- Closes the service opening through which a technician changes pump tubes at the back of a laboratory analyser.
- Measured from the middle of the opening, seen on the rear panel: the opening is 171 wide and 70 high.
- M4 threads in the panel at x ±93.5, z ±27.
- A mains inlet's flange begins at z 43 above; hose connectors reach up to z -56 below, and under the right end a flue's grommet reaches up to z -42.
- No load but handling. Removed a few times a year, with one screwdriver or key.
- Indoor air with traces of acetic acid vapour.
- Quantity: 150 a year.

This is a lid with no load, so a flat plate is enough: 1.5 mm aluminium 5052-H32, laser cut, with no bends. The alloy resists the vapour without paint, which also leaves bare metal under the screws for earthing.

It measures 201 x 80 mm. The ends lap the opening by 15 mm, because the screws stand there, 7 mm from the edge. Above and below, 5 mm of lap covers the gap and leaves 3 mm to the mains inlet and 2 mm to the flue's grommet.

Four 4.5 mm holes take M4 screws. Corners are rounded by 4 mm. At this length it fits in a tumbler, which takes the burr off all edges at once, so a technician can handle it safely.

The part in build123d (millimetres):

```python
"""Pump hatch.

The origin is the analyser's: on the bench, under the middle of its front, with y to the rear and z up.
The middle of the opening is at x -49.5, z 131, and the plate lies on the rear panel from y 358.5 to 360.
Seen from behind, x runs to the left.
"""

from build123d import *

DEPTH = 360
SKIN = 1.5
REAR_Y = DEPTH - SKIN
HATCH_X, HATCH_Z, HATCH_LAP = (-135, 36), (96, 166), 15
X, Y, Z = Vector(1, 0, 0), Vector(0, 1, 0), Vector(0, 0, 1)
CUT, SIDES = Mode.SUBTRACT, (-1, 1)


def at(x, y, z, out=Z, along=None):
    """A place whose z axis points out."""
    return Plane((x, y, z), x_dir=along or (Y if out.X else X), z_dir=out).location


def rect(x0, x1, y0, y1, r=0):
    return [(x0, y0, r), (x1, y0, r), (x1, y1, r), (x0, y1, r)]


def pad(outline, z0, z1, plane=Plane.XY, mode=Mode.ADD):
    """Sketches an outline of corners (x, y) or (x, y, radius), and extrudes it from z0 to z1 above the plane."""
    with BuildSketch(plane.offset(z0)) as sketch:
        Polygon(*[p[:2] for p in outline], align=None)
        for x, y, r in [p for p in outline if p[2:] and p[2]]:
            fillet(sketch.vertices().sort_by_distance((x, y, 0))[0], r)
    extrude(sketch.sketch, z1 - z0, dir=plane.z_dir, mode=mode)


def boss(d, z0, z1, places=(Location(),), mode=Mode.ADD):
    with Locations(*on_each(places, Pos(0, 0, (z0 + z1) / 2))):
        Cylinder(d / 2, z1 - z0, mode=mode)


def on_each(places, shift):
    return [p * shift for p in places]


def bore(d, places, depth=10):
    boss(d, -depth, 0, places, CUT)


ALONG_Y = Plane(origin=(0, 0, 0), x_dir=X, z_dir=-Y)  # x and z, toward the front
HATCH_SCREWS = [at(x + s * 8, DEPTH, z - t * 8, Y) for s, x in zip(SIDES, HATCH_X) for t, z in zip(SIDES, HATCH_Z)]

with BuildPart() as hatch:
    pad(rect(HATCH_X[0] - HATCH_LAP, HATCH_X[1] + HATCH_LAP, HATCH_Z[0] - 5, HATCH_Z[1] + 5, 4), -DEPTH, -REAR_Y, ALONG_Y)
    bore(4.5, HATCH_SCREWS)

result = hatch.part
```
